A cooling sprinkler on a fire robot's rear body needs its feed. It draws from a horizontal 63.5 × 3 mm stainless main and must pass 12 L/min at 8 bar and stand 12 bar, in heat and wet.

Take the main's axis as datum. The feed enters the main's side through a 12.2 mm hole, square to the axis, and stays joined to it. The sprinkler stands upright 110 mm to the side. It has a female M12 × 1.5 thread, takes 12 mm of it, and its lower face sits 215 mm above the datum. Just below, a 2 mm cover sheet has its top at 214 mm and a 15 mm hole for the feed. The feed alone holds the sprinkler. The space between main and cover is free. A second sprinkler stands mirrored on the main's other side, with a feed of its own.

Yearly need: 120.

The M12 thread and the 12.2 mm hole both point to a 12 mm tube that carries its own thread, with no separate fitting. The wall then has to survive the threading: 2.5 mm leaves about 1.6 mm under the thread's root. The 7 mm bore passes 12 L/min at about 5 m/s.

The tube is 304, like the main it is welded to. It starts 28 mm from the main's axis, just inside the main's wall, runs 52 mm outward, turns up through one 90° bend of 30 mm radius and rises 197 mm. Two and a half diameters is an easy radius for so thick a wall, and the single bend lets the same pipe serve left and right.

The top ends 227 mm above the main's axis. Its thread is 16 mm long, 4 mm more than the sprinkler takes, so the sprinkler can be turned to its seat with sealant.

The model, in CadQuery:

```python
"""Sprinkler pipe. The main's axis is the Z axis; X points out toward the sprinkler, and Y points up.
TAIL_TOP (the cover's top) and PIPE_Z (the main's axis) are heights above the ground."""

import cadquery as cq

TAIL_TOP = 478
PIPE_Z = 264
SPRINKLER_Y = 110
BRANCH_D = 12
BRANCH_WALL = 2.5
BRANCH_R = 30
BRANCH_START = 28
BRANCH_TOP = TAIL_TOP + 13

path = (
    cq.Workplane("XY")
    .moveTo(BRANCH_START, 0)
    .lineTo(SPRINKLER_Y - BRANCH_R, 0)
    .tangentArcPoint((BRANCH_R, BRANCH_R))
    .lineTo(SPRINKLER_Y, BRANCH_TOP - PIPE_Z)
)

result = (
    cq.Workplane("YZ", origin=(BRANCH_START, 0, 0))
    .circle(BRANCH_D / 2)
    .circle(BRANCH_D / 2 - BRANCH_WALL)
    .sweep(path)
)
```
